A hand-turned pinion drives a rack inside a cast aluminium slide. This bush closes the opening the pinion goes in by, carries its shaft, and keeps it from coming out.

From the middle of the teeth: the teeth end at 7 mm and are 14.6 mm across; the shaft beyond is 7.95 mm. The opening is bored 15 mm, and its flat mouth lies at 24 mm, on a round boss 22 mm across that may be tapped. A spring washer for an 8 mm shaft presses on the bush's outer face, and the handwheel's hub starts at 28.9 mm. Its rim, where the hand pushes, is centred at about 48 mm. The shaft's inner end runs in the slide itself, centred 10.5 mm behind the middle of the teeth.

Hand and tooth forces put up to 100 N sideways on the shaft. Fitters must get the pinion out with a spanner. 12,000 a year.

The thread must be wide enough to let the 14.6 mm pinion through, yet leave metal in a 22 mm boss. M16 x 1 does both: its core is about 14.9 mm, and 3 mm of wall remains outside it.

I turn the bush from hexagon brass bar, which runs well on a steel shaft and supplies the spanner flats. The head is 18 mm across flats and 4 mm thick. It seats on the mouth and ends at 28 mm, which leaves 0.9 mm to squeeze the spring washer for drag.

Below the head come 8 mm of thread and a plain 14.5 mm nose that reaches the teeth and retains the pinion. The 8 mm reamed bore runs the full 21 mm, with its middle at 17.5 mm. The hand pushes beyond it, so 100 N at the rim loads the bush with 100 × (48 + 10.5) / (17.5 + 10.5) = 209 N. That gives a mean of 209 / (8 × 21) = 1.2 MPa: more at the outer edge, but low for brass on a shaft turned slowly by hand.

The part in OpenSCAD (millimetres):

```openscad
// Pinion bush.

$fn = 96;
eps = 0.01;

PINION_MOUTH = 24;
BUSH_HEX = 18;  // across flats

START = 7;
END = PINION_MOUTH + 4;
BORE = 8;

// The chamfer on step k where it meets its neighbour, or at a free end.
function broken(steps, ends, k, other, edge) =
    other < 0 || other >= len(steps) ? edge
    : steps[k][0] - steps[other][0] > 2.4 * edge && ends[other + 1] - ends[other] > 1.6 ? edge
    : 0;

// The outside of a shaft from its steps [diameter, end]; ends and shoulders are chamfered, narrow grooves are not.
function stepped(start, steps, edge = 0.5) =
    let (ends = concat([start], [for (s = steps) s[1]]))
    [
        for (k = [0 : len(steps) - 1])
            let (
                d = steps[k][0],
                low = broken(steps, ends, k, k - 1, edge),
                high = broken(steps, ends, k, k + 1, edge)
            )
            each [
                if (low > 0) [d - 2 * low, ends[k]],
                [d, ends[k] + low],
                [d, ends[k + 1] - high],
                if (high > 0) [d - 2 * high, ends[k + 1]]
            ]
    ];

// The inside of a sleeve, from the top down, with a lead-in at each open mouth.
function bored(start, d, end, edge = 0.3) = [
    [d + 2 * edge, end],
    [d, end - edge],
    [d, start + edge],
    [d + 2 * edge, start]
];

module half_section(outside, inside) {
    polygon([for (p = concat(outside, inside)) [p[0] / 2, p[1]]]);
}

module hexagon(across_flats) {
    rotate(30)
        circle(r = across_flats / 2 / cos(30), $fn = 6);
}

intersection() {
    rotate_extrude()
        half_section(
            stepped(START, [[14.5, 14], [16, 22], [14.5, PINION_MOUTH], [21, END]], edge = 0.6),
            bored(START, BORE, END)
        );
    translate([0, 0, START - eps])
        linear_extrude(height = END - START + 2 * eps)
            hexagon(BUSH_HEX);
}
```
